Between the main cross-members of a stacker's fixed mast, at heights of 1,200 and 2,230 mm, the two rails need one more light tie. It also carries a switch and a cable chain's arm.

Depths are measured back from the rails' rear faces, widths from the centre line, heights from the floor.
1. Rails: rear faces from 297 to 352 mm out. Ram tubes stand behind them from 318 mm out.
2. Lifting chains run 180 mm out, between 21 and 46 mm back. A sheet cover begins 79 mm back.
3. Switch: centred, 1,765 mm high, on a seat 58 mm back, with two M5 screws 13 mm out and 13 mm up and down, on one diagonal.
4. Arm: same seat plane, two M5 screws 15 mm to each side at 1,870 mm. It holds under 50 N.
5. 300 a year.

A straight 8 mm bar on the rails' rear faces would clear the lifting chains by 13 mm, but it would lie 58 mm in front of the switch's seat and need a bracket there. So the tie goes round behind the chains. It is one strip of 8 mm S235, bent into a shallow U, with its front face 58 mm back where the switch wants its seat. Its rear is at 66 mm, 13 mm clear of the cover.

The U is 624 mm wide outside. Its ends meet the rails' rear faces from 304 to 312 mm out and miss the ram tubes by 6 mm. The inside bend radius is 12 mm.

The strip is 88 mm high, from 1,917 to 2,005 mm. Switch and arm sit lower, so a tongue 50 mm wide hangs from its middle down to 1,740 mm, cut from the same blank. It has four M5 threads, which saves a separate bracket.

CAD program (build123d, mm):

```python
"""Mid tie.

The rails' rear faces lie at y = -149; back from them, toward the truck's drive end, is -y. x = 0 is the centre line, z = 0 the floor.
"""

import math
from build123d import *

EDGE_BREAK = 0.3  # on the cut edges that a hand meets
MAST_Y = -82
OUTER_DEEP = 134
OUTER_BACK = MAST_Y - OUTER_DEEP / 2
MID_TIE_X, MID_TIE_Z, MID_TIE_T, TOP_SWITCH_Z = 312, (1917, 2005), 8, 1765  # the top switch slows the lift 35 before the rams' end
ENERGY_ARM_Z = 1830
ARM_SCREWS = [(x, ENERGY_ARM_Z + 40) for x in (-15, 15)]
HALF = 375
BULKHEAD_Y = -215
CUT = Mode.SUBTRACT
Z = Vector(0, 0, 1)
SIDES = (-1, 1)


def level(z):
    return Plane.XY.offset(z)


def front(y):
    """Sketch in x and z; depth runs toward the drive end."""
    return Plane.XZ.offset(-y)


def symmetric(half):
    """The corners of the right half, then their mirror images."""
    return [*half, *((-c[0], *c[1:]) for c in reversed(half) if c[0])]


def outline(corners):
    """A face through corners (x, y) or (x, y, radius)."""
    points, turns = [Vector(*c[:2]) for c in corners], []
    for k, (corner, p) in enumerate(zip(corners, points)):
        if len(corner) < 3 or not corner[2]:
            turns.append([p])
            continue
        a, b = (points[k - 1] - p).normalized(), (points[(k + 1) % len(points)] - p).normalized()
        half = math.acos(a.dot(b)) / 2
        run = corner[2] / math.tan(half)
        turns.append([p + a * run, p + (a + b).normalized() * corner[2] * (1 / math.sin(half) - 1), p + b * run])
    edges = []
    for turn, following in zip(turns, turns[1:] + turns[:1]):
        if len(turn) == 3:
            edges.append(Edge.make_three_point_arc(*turn))
        if (turn[-1] - following[0]).length > 1e-6:
            edges.append(Edge.make_line(turn[-1], following[0]))
    return Face(Wire(edges))


def parallel(path, distance):
    """An open path moved to its left; its radii stay concentric."""
    ways = [(Vector(*b[:2]) - Vector(*a[:2])).normalized() for a, b in zip(path, path[1:])]
    moved = []
    for corner, before, after in zip(path, ways[:1] + ways, ways + ways[-1:]):
        p = Vector(*corner[:2]) + Z.cross(before + after) * (distance / (1 + before.dot(after)))
        radius = corner[2] - distance * math.copysign(1, before.cross(after).Z) if len(corner) > 2 and corner[2] else 0
        moved.append((p.X, p.Y, radius))
    return moved


def strip(path, t):
    """The section of a bent sheet that lies to the left of the path."""
    return [*path, *reversed(parallel(path, t))]


def around(half):
    """An open path from its left end to its right end, given its right half."""
    return [*((-c[0], *c[1:]) for c in reversed(half) if c[0]), *half]


def pad(plane, corners, depth, mode=Mode.ADD):
    with BuildSketch(plane) as sketch:
        add(outline(corners))
    extrude(sketch.sketch, amount=depth, dir=plane.z_dir, mode=mode)


def boss(plane, d, depth, at=((0, 0),), mode=Mode.ADD):
    with BuildSketch(plane) as sketch:
        with Locations(*at):
            Circle(d / 2)
    extrude(sketch.sketch, amount=depth, dir=plane.z_dir, mode=mode)


def holes(plane, d, depth, at=((0, 0),)):
    boss(plane, d, depth, at, CUT)


def break_edges(part, t, size, where=lambda middle: True):
    """Chamfers the cut edges on both sides of a plate of thickness t, but for its round holes; size 0 leaves it as cut."""
    if not size:
        return
    normals = {}
    for face in part.faces():
        for edge in face.edges():
            normals.setdefault(edge, []).append(face.normal_at(edge @ 0.5))
    sharp = [edge for edge, n in normals.items() if n[0].dot(n[-1]) < 0.9 and not edge.is_closed]
    chamfer([edge for edge in sharp if abs(edge.length - t) > 0.01 and where(edge @ 0.5)], size)


edge = EDGE_BREAK

low, high = MID_TIE_Z
tongue = TOP_SWITCH_Z - 25
with BuildPart() as tie:
    pad(level(tongue), strip(around([(MID_TIE_X, BULKHEAD_Y, 12 + MID_TIE_T), (MID_TIE_X, OUTER_BACK)]), MID_TIE_T), high - tongue)
    pad(front(0), symmetric([(25, tongue, 8), (25, low, 8), (HALF, low), (HALF, high)]), 300, Mode.INTERSECT)  # tongue for the top switch and the energy chain
    holes(front(BULKHEAD_Y), 5, -MID_TIE_T, [(s * 13, TOP_SWITCH_Z + s * 13) for s in SIDES] + ARM_SCREWS)
    break_edges(tie.part, MID_TIE_T, edge)

result = tie.part
```
